This lens carries a light belt across a robot's door and frames the push button in its middle.

Take the button's axis as datum, x to the right, z up, mm. The door's face is gently curved there, 177 in front of the body's centre, and runs from x -158 to x 151. Toward its ends it turns back round the body's corners: it lies 13 further back at x 151, and 17.5 at x -158. A groove 6 deep crosses it from edge to edge. At the face it is 31.5 high, and it swells smoothly to about 56 over the middle 110. Two LED strips, 10 high and 2 thick, lie on the groove's floor from x 22 to 150 and from -150 to -22. A 19 mm button passes through lens and door, and its 76 by 35 trim plate is bonded to the lens's face.

Guests press the button thousands of times, and the door swings with every delivery. Light must be even. One lens a robot, 3,000 a year.

Opal polycarbonate, moulded: it has to diffuse light, take a push on the trim plate, and follow a curved door with a swelling outline.

The outline copies the groove with just under 1 mm of gap all round at the face: 29.6 mm high along the belt and about 54 mm round the button. Its edges lean by 0.6 degrees, so it leaves the tool straight forward and drops into the groove without catching.

The lens is 6.8 mm deep and stands 0.8 mm proud of the door. A channel in the back follows the same outline and leaves a 2.3 mm rim along the top and bottom edges, which sits on the groove's floor and takes the glue. The channel is open at both ends. The front wall is 3 mm thick, as guests lean on the trim plate bonded to it, which leaves the channel 3.8 mm deep. The button passes through a 20 mm hole, 0.5 mm clear all round.

The channel is room for a light panel, as the two strips can't give even light. With 1.8 mm of air, strips 10 mm high would draw a bright line along a channel 25 mm high, and the top of the swell, nearly 30 mm from the nearest strip, would stay dim. So the lamps' designer is asked to replace both strips with one flexible edge-lit panel that glows all over. It follows the channel's outline, 24 mm high along the belt and 48 mm round the button, from x -157 to 150, with a 20 mm hole for the button. It is at most 3.5 mm thick, which leaves 0.3 mm in the channel's depth, and it has to bend to a radius of 22 mm at the door's corner. Its LEDs sit behind the dark trim plate, where their bright spots don't show, and its lead leaves through the door at x 46, by a strip's lead hole. The light is not yet even: the strips must give way to this panel before the lens is made.

The model, in CadQuery:

```python
"""Door belt, drawn in its place on the robot: z counts from the floor, y from the body's centre, and -y is the front. The button's axis is at x = 0, z = BELT_Z."""

import math
import cadquery as cq

WALL = 3
DRAFT = 0.6  # degrees
FIT = 0.3
WAIST = (178, 177, 182, 0.17)
BELT_Z, BELT_H, BELT_DEEP = 701, 31, 6
DOOR_X = 158
PINCH_W = 6
DOOR_HEEL = DOOR_X - PINCH_W - 1  # the door's right edge, seen from the front
SWELL_W = 108
SWELL_H = 55
BUTTON_D = 19


def front(y):
    """The upright plane at y, seen from the front: it takes (x, z) and faces -y."""
    return cq.Plane(origin=(0, y, 0), xDir=(1, 0, 0), normal=(0, -1, 0))


def prism(plane, outline, depth, taper):
    """A solid from an outline on a plane, narrowing by taper degrees."""
    inset = depth * math.tan(math.radians(taper))
    end = outline.offset2D(-inset, "intersection")[0].translate(cq.Vector(0, 0, depth))
    solid = cq.Solid.makeLoft([outline, end], True)
    return cq.Workplane(obj=solid.moved(plane.location))


def hoop(section, z, inset=0):
    """The smooth outline of a section at height z, set in by inset."""
    half, ahead, behind, roundness = section

    def at(turn):
        s, c = math.sin(turn), math.cos(turn)
        r = roundness + (1 - roundness) * (s ** 10 + c ** 10) ** -0.1
        return cq.Vector(-half * r * s, (behind if c > 0 else ahead) * r * c, z)

    turns = [k * math.pi / 32 for k in range(64)]
    points = [at(t) + cq.Vector(0, 0, inset).cross((at(t + 0.001) - at(t - 0.001)).normalized()) for t in turns]
    spline = cq.Edge.makeSpline(points + points[:1], parameters=list(range(65)))
    return cq.Wire.assembleEdges([spline])


def waist(inset):
    hoops = [hoop(WAIST, BELT_Z - 70, inset), hoop(WAIST, BELT_Z + 70, inset)]
    return cq.Workplane(obj=cq.Solid.makeLoft(hoops, True))


def swell_outline(grow=0, left=-200, right=200):
    """The belt across the door, which swells round the trim plate."""
    h, top = BELT_H / 2 + grow, SWELL_H / 2 + grow
    x = SWELL_W / 2 - 6
    upper = [(right, h), (x, h), (0, top + 3), (-x, h), (left, h)]
    points = [(x, BELT_Z + z) for x, z in upper] + [(x, BELT_Z - z) for x, z in upper[::-1]]
    outline = cq.Wire.makePolygon([cq.Vector(x, z, 0) for x, z in points], close=True)
    return outline.fillet2D(60, [v for v in outline.Vertices() if abs(v.X) < 100])


def door_belt_channel(grow=0):
    return waist(WALL - 0.8 - grow).intersect(prism(front(-140), swell_outline(grow - WALL + 0.4), 50, DRAFT))


button_hole = cq.Workplane(front(-150)).center(0, BELT_Z).circle((BUTTON_D + 1) / 2).extrude(60)

result = (
    waist(-0.8)
    .intersect(prism(front(-140), swell_outline(-FIT, -DOOR_X, DOOR_HEEL), 50, DRAFT))
    .cut(waist(BELT_DEEP))
    .cut(door_belt_channel())  # room for the light panel, at most 3.5 thick
    .cut(button_hole)
)
```
